Four hinged arms hold a lift's rear guide rollers behind its rail and swing open so the lift comes off forwards. 400 a year, outdoors.

Datum is the 10 mm hinge pin, upright; x points outward, y rearward, z up from the arm's middle. The two left arms are the same part turned over, so their z points down. Hinge blocks leave 25 mm between them, up to y = 12. A side plate's inner face is at x = 14; the plate ends at y = 12, and a notch in it down to y = -6, over z = ±14, lets the arm swing out 46 degrees. An M10 hand screw through the plate clamps the arm at y = -58. A 10 mm locking pin stands at x = -15.5, y = -36, behind the closed arm. A cross plate lies at y = -75.

The roller's M8 screw runs along x at y = 58, from a seat at x = -49. It pushes rearward with 1.1 kN at x = -64. A safety hook seats at z = 26 on two M8 screws, at x = -23 and 3, y = 59. A guide plate takes M6 screws at x = 14, y = 35 and 55; a switch flag takes M4 screws on the inner face at y = -47, z = ±5.5.

The roller hangs inboard of the hinge, so its push tries to turn the arm open: 1,100 N x 64 mm = 70 Nm. The hand screw, 58 mm on the other side of the pin, holds that with 1.2 kN. This gives an L: a straight limb along the side plate and a short foot reaching in to the roller.

The limb is 24 x 24 mm. That leaves 1 mm between the hinge blocks and puts its inner face 0.5 mm from the locking pin. The pin's hole leaves 14 mm of metal, and the stress there is about 45 MPa, low for 6061-T6.

The foot is 30 mm deep. Above it a 14 mm pad raises the hook's seat to z = 26, and its M8 threads go 16 mm deep. The M10 hole runs right through the limb; the other threads are blind.

I mill it from flat bar in two clampings and tap the side holes in a jig. A casting would need machining on nearly every face anyway.

The part in CadQuery (millimetres):

```python
"""Roller arm. Swings out about its pin so that the unit comes off the rail to the front. The hand screw holds its tail to the side plate, a locking pin drops in behind it, and a switch watches it.
The origin here is the lift's, not the hinge pin: the pin stands at x = 154, y = 33. z = 0 is the arm's middle."""

import math
import cadquery as cq

DOWN = (0, 0, -1)
LEFT = (-1, 0, 0)
RIGHT = (1, 0, 0)
BACK = (0, 1, 0)
THREAD_PITCH = {3: 0.5, 4: 0.7, 5: 0.8, 6: 1, 8: 1.25, 10: 1.5, 12: 1, 16: 1.5, 20: 1.5, 25: 1.5}  # fine from M12 on
TAP_DEPTH = 15
RAIL_TUBE = (30, 30, 2.5)
RAIL_X = 88
RAIL_Y = 40
RAIL_OUT = RAIL_X + RAIL_TUBE[0] / 2
RAIL_REAR = RAIL_Y + RAIL_TUBE[1]
INNER_X = 168
ROLLER_R = 21
BLOCK_X = RAIL_OUT + 2
CRANK_T, CRANK_R, CRANK_Y, CRANK_TAIL, CRANK_ARM = 24, 14, 33, -36, (77, 107)
CRANK_X = INNER_X - CRANK_R
CRANK_W = 24
GRIP_Y = -25
WING_SCREW_YS = (68, 88)
HOOK_PAD_X = 120
HOOK_PAD_H = 14
HOOK_SCREWS = ((131, 92), (157, 92))
FLAG_SCREWS = ((-14, -5.5), (-14, 5.5))


def tapped(body, d, starts, depth, way):
    """Blind threads, drilled three pitches deeper. They end in the drill's point."""
    drill_r = round(d - THREAD_PITCH[d] + 0.01, 1) / 2
    drill_depth = depth + 3 * THREAD_PITCH[d]
    tip = drill_depth + drill_r / math.tan(math.radians(59))
    profile = [(0, 0), (d / 2, 0), (d / 2, depth), (drill_r, depth), (drill_r, drill_depth), (0, tip)]
    normal = cq.Vector(*BACK).cross(cq.Vector(*way))
    for start in starts:
        plane = cq.Plane(origin=start, xDir=BACK, normal=normal)
        body = body.cut(cq.Workplane(plane).polyline(profile).close().revolve(360, (0, 0), (0, 1)))
    return body


inner = INNER_X - CRANK_W
edge = [(inner, CRANK_TAIL, 3), (INNER_X, CRANK_TAIL, 2), (INNER_X, CRANK_ARM[1], 6), (BLOCK_X, CRANK_ARM[1], 3), (BLOCK_X, CRANK_ARM[0], 3), (inner, CRANK_ARM[0], 7)]

arm = cq.Workplane("XY").polyline([c[:2] for c in edge]).close().extrude(CRANK_T / 2, both=True)
for x, y, radius in edge:
    arm = arm.edges(cq.selectors.NearestToPointSelector((x, y, 0))).fillet(radius)

hook_pad = (
    cq.Workplane("XY", origin=(HOOK_PAD_X, CRANK_ARM[0], CRANK_T / 2))
    .box(INNER_X - HOOK_PAD_X, CRANK_ARM[1] - CRANK_ARM[0], HOOK_PAD_H, centered=False)
    .edges("|Z and >X and >Y")
    .fillet(edge[2][2])
)
arm = arm.union(hook_pad)

arm = arm.cut(cq.Workplane("XY", origin=(CRANK_X, CRANK_Y, 0)).circle(10.05 / 2).extrude(CRANK_T / 2, both=True))
arm = tapped(arm, 8, [(x, y, CRANK_T / 2 + HOOK_PAD_H) for x, y in HOOK_SCREWS], 16, DOWN)
arm = tapped(arm, 4, [(inner, y, z) for y, z in FLAG_SCREWS], 10, RIGHT)
arm = arm.cut(cq.Workplane("YZ", origin=(inner, GRIP_Y, 0)).circle(10 / 2).extrude(CRANK_W))
arm = tapped(arm, 8, [(BLOCK_X, RAIL_REAR + ROLLER_R, 0)], TAP_DEPTH, RIGHT)
arm = tapped(arm, 6, [(INNER_X, y, 0) for y in WING_SCREW_YS], 13, LEFT)

result = arm
```
